- Job: holds a loose M6 nut behind a square hole in a rack post, so that a screw can be driven from the front.
- Post: hole 9.5 mm square, corner radii 0.8 mm, sheet 0.7 to 1.6 mm thick.
- Nut: 10.7 mm square, corners R2, 4.9 mm thick. That includes a front boss, 8.4 x 10.7 mm and 0.7 mm high, which must reach the post's back face above and below the hole.
- The nut should float about 0.25 mm sideways, but neither turn round nor fall out.
- The M6 screw's tip reaches up to 9 mm behind the post's back face.
- Goes in from behind by hand, under 50 N; can be taken out again.
- Tightening: up to 4 Nm and 2.7 kN, partly borne by this part.
- Room: 12.7 mm along the post; 12 mm behind its front face.
- Dry rooms, 5 to 55 °C. 5 million a year.

One folded strip does the whole job: C45, 0.45 mm thick, formed soft in a progressive die, then hardened and tempered to about 45 HRC. Back wall and wings bend together as a U. I estimate 15 N at the lip to clip into the thickest post. On the 8.55 mm lever and the back's weakest 4.8 mm of width that is 790 MPa, against a yield of about 1,300.

The throat is 1.67 mm at the hole's edge, to take 1.6 mm sheet; on thinner posts the screw closes the lips for good. The necks are 8 mm wide, to match the hole's straight sides, and the lips taper to clear its corners. Shoulders sloping at 24 degrees centre the nut as it rises, and the 8 mm gap between the necks keeps it in.

Tabs 11.2 mm apart inside close the open sides, with reliefs beside their roots. A 6.5 mm hole in the back lets the screw through.

The part in CadQuery (millimetres):

```python
"""Cage. One quarter, mirrored twice; the back wall lies on z = 0."""

from math import copysign, radians, tan
import cadquery as cq

STRIP = 0.45
BEND_R, NECK_R = 0.7, 0.8  # inside radii
CAGE_W, CAGE_H = 12.6, 9  # over the lips
BACK_W, BACK_L = 12.5, 10.8
BACK_HOLE = 6.5  # lets the screw's tip through as the nut floats
LEAN, SLOPE = 1.5, 24  # degrees: the wings lean out, the shoulders rise toward the necks
KNEE_Z = 5.8  # where a wing turns into its shoulder
NECK_GAP = 8
NECK_Z = 7.3  # where a shoulder has turned into its neck
WING_L, NECK_L, LIP_L = 9.2, 8, 5.8  # a wing narrows from its knee to a parallel neck, which locates it in the hole, and on to its tip
LIP_TAPER = 18
TAB_SPAN, TAB_GAP, TAB_W, TAB_H = 12.1, 6.1, 2.5, 2.8
RELIEF = 0.55  # slot between a tab's root and the wing
NOTCH_W, NOTCH_END = 1.1, 4.8  # the tab's inner relief is round and shallow, as the back wall bends with the wings
NOTCH_X = (TAB_GAP - NOTCH_W) / 2
LUG_SPAN, LUG_W, LUG_R, LUG_ROOT_R = 12.2, 1.8, 0.3, 0.35


def wing_line():
    """The middle of the strip in section, from the centre of the back wall to the tip of a lip."""
    half = STRIP / 2
    heel, neck, lip = BACK_W / 2 - half, NECK_GAP / 2 + half, CAGE_H - half
    knee = heel + (KNEE_Z - half) * tan(radians(LEAN))
    throat = KNEE_Z + (knee - neck) * tan(radians(SLOPE))
    return [(0, half), (heel, half), (knee, KNEE_Z), (neck, throat), (neck, lip), (CAGE_W / 2, lip)]


def tab_line():
    """The middle of the strip in section, from the centre of the back wall to the top of a tab."""
    half = STRIP / 2
    return [(0, half), (TAB_SPAN / 2 - half, half), (TAB_SPAN / 2 - half, TAB_H)]


def trace(workplane, line, radii):
    """Draw the strip's section about its middle line, bent at each corner to an inside radius."""
    half = STRIP / 2
    points = [cq.Vector(*p) for p in line]
    normals = [cq.Vector(a.y - b.y, b.x - a.x).normalized() for a, b in zip(points, points[1:])]
    bends = []
    for p, n, m, r in zip(points[1:], normals, normals[1:], radii):
        turn = copysign(r + half, n.cross(m).z)  # positive to the left
        centre = p + (n + m) * (turn / (1 + n.dot(m)))
        bends.append((centre, turn, [n, (n + m).normalized(), m]))

    start, end = points[0] - normals[0] * half, points[-1] - normals[-1] * half
    section = workplane.moveTo(start.x, start.y)
    for centre, turn, spokes in bends:
        a, b, c = [centre - s * (turn + half) for s in spokes]
        section = section.lineTo(a.x, a.y).threePointArc((b.x, b.y), (c.x, c.y))
    section = section.lineTo(end.x, end.y)
    end = points[-1] + normals[-1] * half
    section = section.lineTo(end.x, end.y)
    for centre, turn, spokes in reversed(bends):
        c, b, a = [centre - s * (turn - half) for s in spokes]
        section = section.lineTo(a.x, a.y).threePointArc((b.x, b.y), (c.x, c.y))
    start = points[0] + normals[0] * half
    return section.lineTo(start.x, start.y).close()


# where the back wall starts to bend into the wing
wing_root = BACK_W / 2 - STRIP / 2 - (BEND_R + STRIP / 2) * tan(radians((90 - LEAN) / 2))

# Tab, with a relief toward the wing
tab = (
    trace(cq.Workplane("YZ").workplane(offset=NOTCH_X), tab_line(), [BEND_R])
    .extrude(NOTCH_W / 2 + TAB_W)
    .cut(
        cq.Workplane("XY")
        .center(wing_root + RELIEF, (WING_L + RELIEF) / 2)
        .slot2D(4 * RELIEF, RELIEF)
        .extrude(TAB_H)
    )
    .cut(
        cq.Workplane("XY")
        .center(wing_root + RELIEF, WING_L / 4)
        .rect(2 * RELIEF, WING_L / 2)
        .extrude(TAB_H)
    )
)

# Wing, narrowing to its neck and again along its lip
lip_side = (
    cq.Workplane("XY", origin=(CAGE_W / 2, LIP_L / 2, CAGE_H))
    .transformed(rotate=(0, 0, -LIP_TAPER))
    .rect(CAGE_W, LIP_L, centered=(True, False))
    .val()
)
lip_cut = cq.Solid.extrudeLinear(lip_side, [], cq.Vector(1, 0, -1).normalized() * (3 * NECK_R))
wing = (
    trace(cq.Workplane("XZ"), wing_line(), [BEND_R, BEND_R, NECK_R, NECK_R])
    .extrude(-WING_L / 2)
    .cut(
        cq.Workplane("YZ")
        .polyline([(WING_L / 2, KNEE_Z), (WING_L / 2, CAGE_H), (NECK_L / 2, CAGE_H), (NECK_L / 2, NECK_Z)])
        .close()
        .extrude(CAGE_W)
    )
    .cut(cq.Workplane(obj=lip_cut))
)

# Back wall between the tabs, its lug and the tab's inner relief
back = (
    cq.Workplane("XY")
    .polyline([
        (0, 0),
        (NOTCH_X, 0),
        (NOTCH_X, BACK_L / 2),
        (LUG_W / 2, BACK_L / 2),
        (LUG_W / 2, LUG_SPAN / 2),
        (0, LUG_SPAN / 2),
    ])
    .close()
    .extrude(STRIP)
    .edges("|Z").edges(">Y").edges(">X")
    .fillet(LUG_R)
    .edges(cq.selectors.NearestToPointSelector((LUG_W / 2, BACK_L / 2, STRIP / 2)))
    .fillet(LUG_ROOT_R)
)
notch = (
    cq.Workplane("XY")
    .center(NOTCH_X, NOTCH_END + NOTCH_W)
    .slot2D(2 * NOTCH_W, NOTCH_W, 90)
    .extrude(TAB_H)
)

cage = (
    tab.union(wing)
    .union(back)
    .cut(notch)
    .mirror("XZ", union=True)
    .mirror("YZ", union=True)
    .cut(cq.Workplane("XY").circle(BACK_HOLE / 2).extrude(STRIP))
)

result = cage
```
